- Closes the underside of a rail breaker behind its terminal housing. It goes on last, from below.
- Datum: x=0 rail seat (front negative), y=0 mid-width, z=0 bottom; mm.
- Room: 36 wide, but 35.5 in front of x=−10.4, where each side of the case has a cooling recess 0.25 deep; x −24.2 to −5.4; up to z=8.7, and to z=12.7 behind x=−10.4.
- Two 25 mm² cables enter from below at y=±8.8, between x −24.7 and −17.7.
- Sliding shutters on the cable clamps run at z=1.6 to 2.5. They reach x=−10.4 when open, and must go no further.
- Hot arc gas comes down a duct at x −9 to −5.9, y −4 to −16, and must get out.
- The housing's floor, about 1.1 thick here, has a notch at y=0: 3.7 wide at x=−24.7, 6.7 wide near its end at x=−28.3. The two parts must not spread.
- The housing's liners lap inside the insert's side walls: they reach out to y=±16.65, from z=2.9 up, between x −24.2 and −15.2.
- The case behind has pockets to x=−4.65, from z=10.8 to 12.7, and slots up to z=14.2, from x −6.75 to −5.4.
- 200,000 a year; never removed; IP20.

Cable mouths, gas vents and a stop for the shutters all run up and down, so the insert is moulded upright, with one slide for the undersides of its barbs. Flame-retardant PA6-GF30 suits a part that arc gas passes through.

- The mouths are 7.5 mm wide inside, open toward the housing, and flare outward at 12°, which leads the strands in.
- A 1.1 mm wall at x=−10.3 stops the open shutters.
- Three slots, each 3.2 x 1.5 mm, let the gas out and are far too narrow for a finger.
- A dovetail, 6 mm wide near its end, sits in the housing's notch. It can't pass the 3.7 mm neck, so the seam between the mouths stays shut.
- Two barbs, each 6 mm wide, stand out 0.8 mm. Their tops slope at 45° to ride in, and their flat undersides hold in the case's pockets.
- The floor is 1.2 mm thick.

The model, in FreeCAD:

```python
"""Bottom insert."""

import math

import FreeCAD as App
import Part
from FreeCAD import Vector

WIDTH = 36
PITCH = 17.6
WALL, DRAFT, PLAY, SEAM = 1.4, 0.55, 0.15, 0.1
STEP, RECESS = -10.4, 0.25  # edge and depth of the cooling recess in each side
INSERT_FRONT = -24.2
INSERT_HIGH = 8.7
TOE_BACK = -5.4
TOE_HIGH = 12.7
LINER = 16.8  # the housing laps inside the insert; its draft brings it in to 16.65 there
DUCT_SLOTS = (-4.4, -8.8, -13.2)
STRIP_T = 1.2
PLATE_X, MOUTH, MOUTH_W = -25.9, 7, 7.5
CAGE_STOP = STEP + SEAM


def profile(corners):
    """Straight lines through the corners; a third number rounds its corner."""
    points = [Vector(c[0], c[1], 0) for c in corners]
    radii = [c[2] if len(c) > 2 else 0 for c in corners]
    stops = []
    for before, here, after, radius in zip(points[-1:] + points[:-1], points, points[1:] + points[:1], radii):
        if not radius:
            stops.append((here, None, here))
            continue
        back, on = (before - here).normalize(), (after - here).normalize()
        half = back.getAngle(on) / 2
        reach = radius / math.tan(half)
        crown = here + (back + on).normalize() * (radius / math.sin(half) - radius)
        stops.append((here + back * reach, crown, here + on * reach))
    edges = []
    for (start, crown, end), following in zip(stops, stops[1:] + stops[:1]):
        if crown is not None:
            edges.append(Part.Arc(start, crown, end).toShape())
        edges.append(Part.LineSegment(end, following[0]).toShape())
    return Part.Wire(edges)


def oblong(x0, y0, x1, y1, radius=0):
    return profile([(x0, y0, radius), (x1, y0, radius), (x1, y1, radius), (x0, y1, radius)])


def prism(x0, y0, x1, y1, low, high, lean=DRAFT, true_at=4, radius=0):
    """An oblong block that narrows upward by its draft, and has its plain size at true_at."""
    sections = []
    for z in (low, high):
        grow = (true_at - z) * math.tan(math.radians(lean))
        section = oblong(x0 - grow, y0 - grow, x1 + grow, y1 + grow, radius + grow if radius else 0)
        sections.append(section.translated(Vector(0, 0, z)))
    return Part.makeLoft(sections, True, True)


def slab(wire, low, high):
    return Part.Face(wire).translated(Vector(0, 0, low)).extrude(Vector(0, 0, high - low))


def cross_slab(wire, low, high):
    """A slab along y, with its profile drawn in x and z."""
    return slab(wire, -high, -low).rotated(Vector(0, 0, 0), Vector(1, 0, 0), 90)


def wire_mouths():
    x = PLATE_X + STRIP_T
    return [prism(x, y - MOUTH_W / 2, x + MOUTH, y + MOUTH_W / 2, -1, WALL + 0.3, 12, WALL, 0.8) for y in (PITCH / 2, -PITCH / 2)]


def dovetail(low=-5, high=WALL + 0.4, neck=1.85, reach=3.6):
    """Ties the housing's bottom to the insert; the plain sizes are the housing's notch."""
    half = [(INSERT_FRONT + 0.5, neck), (INSERT_FRONT - 0.5, neck), (INSERT_FRONT - 0.5 - reach, neck + reach / 2, 0.5)]
    return slab(profile(half + [(x, -y, *radius) for x, y, *radius in half[::-1]]), low, high)


def make_bottom_insert():
    """Drawn as it stands in the product."""
    side, front, back = WIDTH / 2, INSERT_FRONT + SEAM, TOE_BACK - SEAM
    body = prism(front, RECESS + PLAY - side, STEP + 1, side - RECESS - PLAY, 0.2, INSERT_HIGH - SEAM)
    body = body.fuse(prism(STEP + SEAM, -side, back, side, 0.2, TOE_HIGH - SEAM)).removeSplitter()
    under = profile([(-12, 0.2), (-8.8, 0.2, 2.5), (back + 0.2, 4.3), (0, 4.3), (0, -2), (-12, -2)])
    body = body.cut(cross_slab(under, -20, 20))
    inside = prism(-30, SEAM - LINER, back - 1.2, LINER - SEAM, 0, 15, -DRAFT)
    floor = profile([(-30, WALL), (-9.4, WALL, 1.2), (-5, 6.5), (-5, 16), (-30, 16)])
    body = body.cut(inside.common(cross_slab(floor, -20, 20))).removeSplitter()

    # Stop of the cages, dovetail for the housing, tabs and snap barbs for the shells
    tabs = [slab(oblong(back - 1.2, y - 1, back - 0.05, y + 1), 12, TOE_HIGH + 0.85) for y in (15, -15)]
    body = body.fuse([dovetail(0.2, WALL - 0.1, 1.8, 3), *tabs]).removeSplitter()
    body = body.fuse(prism(CAGE_STOP, 1 - side, CAGE_STOP + 1.1, side - 1, 1, TOE_HIGH - SEAM)).removeSplitter()
    barb = profile([(back - 0.5, 10.9), (back + 0.8, 10.9), (back + 0.8, 11.2), (back - 0.5, 12.5)])
    body = body.fuse([cross_slab(barb, y - 3, y + 3) for y in (4.5, -4.5)]).removeSplitter()
    body = body.cut(wire_mouths())

    # The neutral's arc vents
    vents = [prism(CAGE_STOP + 1.1, y - 1.6, CAGE_STOP + 2.6, y + 1.6, 0, TOE_HIGH, -DRAFT) for y in DUCT_SLOTS]
    return body.cut(vents).removeSplitter()


result = make_bottom_insert()
Part.show(result)
```
